Background: the sheet-metal hood of a mobile robot's cabinet hangs on a flat steel rim. Uprights near the corners carry this rim above the cabinet's floor.

Requirements for one upright:
- It fills the 356 mm between the floor's top and the rim's underside.
- An M6 × 20 countersunk screw enters each end on the axis: from below through the 8 mm floor, from above through the 6 mm rim.
- Hood, rim, lids and a 4 kg carton weigh about 28 kg together. Let one upright be able to carry all of it.
- Electrical units stand close by, so it must stay within a 45 mm square about its axis.
- The hood comes off for service, so the upper screw is undone now and then.
- 800 uprights a year, indoors.

Strength hardly matters here: 28 kg is 275 N, and a 30 mm slotted profile has about 440 mm² of section, so the stress is 0.6 MPa. What counts is an exact length and a cheap thread in each end.

Extruded 6063-T6 profile is bought in bars and sawn to 356 mm. Its core hole is 5.1 mm across, which suits an M6 thread, so the ends are tapped without drilling. A solid bar would need both holes drilled first.

The threads run 21 mm deep. The lower screw enters 12 mm and the upper one 14 mm, at least two diameters of thread in aluminium, which stands repeated service. The 30 mm square leaves 7.5 mm free on each side of the allowed room.

CAD program (CadQuery, mm):

```python
"""Pillar."""

import cadquery as cq

CABINET_Z = 278
LID_TOP = 650
LID_T = 2
TRAY_T = 8
RIM_T = 6
TRAY_TOP, RIM_Z = CABINET_Z + TRAY_T, LID_TOP - LID_T - RIM_T
PILLAR = 30


def profile(size, length):
    """Square aluminium profile with four T-slots and a core hole for the end thread."""
    k = size / 40
    slot = [(4.1, 20), (4.1, 15.7), (10, 15.7), (10, 13.5), (4.3, 7.8), (-4.3, 7.8), (-10, 13.5), (-10, 15.7), (-4.1, 15.7), (-4.1, 20)]
    section = cq.Workplane("XY").rect(size, size).extrude(length).edges("|Z").fillet(3 * k)
    groove = cq.Workplane("XY").polyline([(k * x, k * y) for x, y in slot]).close().extrude(length)
    for i in range(4):
        section = section.cut(groove.rotate((0, 0, 0), (0, 0, 1), 90 * i))
    return (
        section
        .cut(cq.Workplane("XY").rarray(30 * k, 30 * k, 2, 2).rect(5.6 * k, 5.6 * k).extrude(length))
        .cut(cq.Workplane("XY").circle(3.4 * k).extrude(length))
    )


size = PILLAR
length = RIM_Z - TRAY_TOP
m = 6

result = (
    profile(size, length)
    .faces(">Z").workplane(origin=(0, 0, 0)).hole(m, 3.5 * m)
    .faces("<Z").workplane(origin=(0, 0, 0)).hole(m, 3.5 * m)
)
```
